A side cover encloses the motor and belt on the left upright of a gantry router. This is its rear wall.

Sizes run from the upright: x outward from its inner face, y rearward from the gantry beam's middle, z up from the underside of its foot.
- The upright's rear edge is flat at y = 112 from z = −80 to a corner at z = 153, which is rounded to a radius of 80 mm. From there it leans forward and stops at z = 217.5. The wall runs on along the same line to y = 55 at z = 236, where it ends.
- It has two M4 threads at x = 16, z = −22 and 74.
- The cover's other sheets meet this wall on these inner lines: bottom z = −80 (only from x = 153 outward; nearer in, the floor is open for cables), outer end x = 294, top z = 126, with corners cut 50 mm in x and 35 mm in z. Above that, the neck's side is at x = 144.
- The wall stays 2 mm clear of the inner face.
- It carries nothing, is seen from behind, and comes off with the cover.
- The spindle's 380 V cable passes inside the cover, so the screws must also bond the cover to the earthed upright.
- 200 a year.

The wall has a wide flat part behind the motor and a narrower neck that leans forward. I make both from one blank of 1.5 mm DC01, so no seam crosses the visible face.

- **Outline:** x from 2 to 294 mm at the motor and to 144 mm at the neck, with the cut corners of the adjoining sheets. Where the edges meet those sheets they are welded, which stiffens the thin wall.
- **Curve:** one rolled bend with an 80 mm inside radius, the same as the upright's edge. The sheet then follows the casting round the curve. A sharp fold there would stand off it.
- **Holes:** two of 4.5 mm for M4. They are enough for a cover that bears no load, and sit in the flat part, where the heads seat squarely.

Laser cutting suits the stepped outline at 200 a year. The wall is powder-coated after the cover is welded, with the seats of both screw heads masked: bare metal there earths the cover through its screws.

The model, in CadQuery:

```python
"""Left cover rear: built as the right one and mirrored, so that outward is -x."""

import math
import cadquery as cq

CLEARANCE = {4: 4.5, 5: 5.5, 6: 6.6, 8: 9.0, 10: 11.0}
SHEET = 1.5
COVER_REAR, COVER_BOTTOM, COVER_SHOULDER, COVER_TOP = 112, -80, 126, 236
COVER_EDGE, NECK_OUT, COVER_OUT = 2, 144, 294
COVER_CHAMFER, COVER_CHAMFER_OUT, NECK_R = 35, 50, 80
NECK_REAR = [(COVER_REAR, 153), (55, COVER_TOP)]
COVER_SCREW_X, COVER_SCREW_ZS = 16, (-22, 74)
COVER_FLAT = COVER_OUT - COVER_CHAMFER_OUT
COVER_LOW = COVER_BOTTOM + COVER_CHAMFER
COVER_HIGH = COVER_SHOULDER - COVER_CHAMFER


def make_right_cover_rear():
    wall = [(COVER_EDGE, COVER_BOTTOM), (COVER_FLAT, COVER_BOTTOM), (COVER_OUT, COVER_LOW), (COVER_OUT, COVER_HIGH),
            (COVER_FLAT, COVER_SHOULDER), (COVER_EDGE, COVER_SHOULDER)]
    plate = (
        cq.Workplane("XZ", origin=(0, COVER_REAR, 0))
        .polyline(wall).close()
        .pushPoints([(COVER_SCREW_X, z) for z in COVER_SCREW_ZS])
        .circle(CLEARANCE[4] / 2)
        .extrude(-SHEET)
    )

    # The neck rises from the shoulder and bends forward
    (knee_y, knee_z), (top_y, top_z) = NECK_REAR
    angle = math.atan2(knee_y - top_y, top_z - knee_z)
    bend_y = knee_y - NECK_R
    bend_z = knee_z - NECK_R * math.tan(angle / 2)

    def on_bend(radius, a):
        return (bend_y + radius * math.cos(a), bend_z + radius * math.sin(a))

    outer = NECK_R + SHEET
    neck = (
        cq.Workplane("YZ", origin=(COVER_EDGE, 0, 0))
        .moveTo(COVER_REAR, COVER_SHOULDER)
        .lineTo(*on_bend(NECK_R, 0))
        .threePointArc(on_bend(NECK_R, angle / 2), on_bend(NECK_R, angle))
        .lineTo(top_y, top_z)
        .lineTo(top_y + SHEET * math.cos(angle), top_z + SHEET * math.sin(angle))
        .lineTo(*on_bend(outer, angle))
        .threePointArc(on_bend(outer, angle / 2), on_bend(outer, 0))
        .lineTo(COVER_REAR + SHEET, COVER_SHOULDER)
        .close()
        .extrude(NECK_OUT - COVER_EDGE)
    )
    return plate.union(neck)


result = make_right_cover_rear().mirror("YZ")
```
